Three bearing pairs in each robot need a plate that holds their outer rings in the housing. One plate should serve all three, so we need 900 a year.

Measured from the shaft's axis, each housing face has four M4 threads on a 31 mm square. Two pairs have rings of 32 mm outside diameter, the third 28 mm. All stand 0.8 mm out of the face. The plate may touch outer rings only. Shafts of 20 and 16 mm pass through it, and in one place a turning lock nut 24 mm across.

The shafts push with up to 800 N either way. Room is 50 mm square, and 11 mm from the housing face with screw heads, because buffers are squeezed beside it. It is enclosed, with some grease.

It is a flat plate with no fits, so it is laser-cut from 4 mm S235 and zinc-plated, with nothing to machine afterwards.

The lock nut sets the bore: 25.5 mm leaves 0.75 mm all round it. The plate then laps 3.25 mm over the 32 mm rings and 1.25 mm over the 28 mm ring, whose 0.3 mm corner chamfer leaves about 0.95 mm to bear on.

The outline is 44 mm square with 5 mm corners, inside the 50 mm allowed. With the 0.8 mm gap and 4 mm screw heads it stands 8.8 mm out.

Because the rings stand proud, the plate clamps them and never the housing face. The four screws are drawn evenly to 0.6 N m. That gives about 0.6 / (0.2 × 0.004) = 750 N each, 3 kN together, well over the 800 N thrust.

The part in CadQuery (millimetres):

```python
"""Bearing retainer."""

import cadquery as cq

CLEAR = {2.5: 2.9, 3: 3.4, 4: 4.5, 5: 5.5, 6: 6.6, 8: 9}
RETAINER_SIDE, RETAINER_T, RETAINER_BORE, RETAINER_SCREWS = 44, 4, 25.5, 31


def make_retainer():
    return (
        cq.Workplane("XY")
        .rect(RETAINER_SIDE, RETAINER_SIDE)
        .extrude(RETAINER_T)
        .edges("|Z")
        .fillet(5)
        .faces(">Z")
        .workplane(origin=(0, 0, RETAINER_T))
        .hole(RETAINER_BORE)
        .faces(">Z")
        .workplane(origin=(0, 0, RETAINER_T))
        .rarray(RETAINER_SCREWS, RETAINER_SCREWS, 2, 2)
        .hole(CLEAR[4])
    )


result = make_retainer()
```
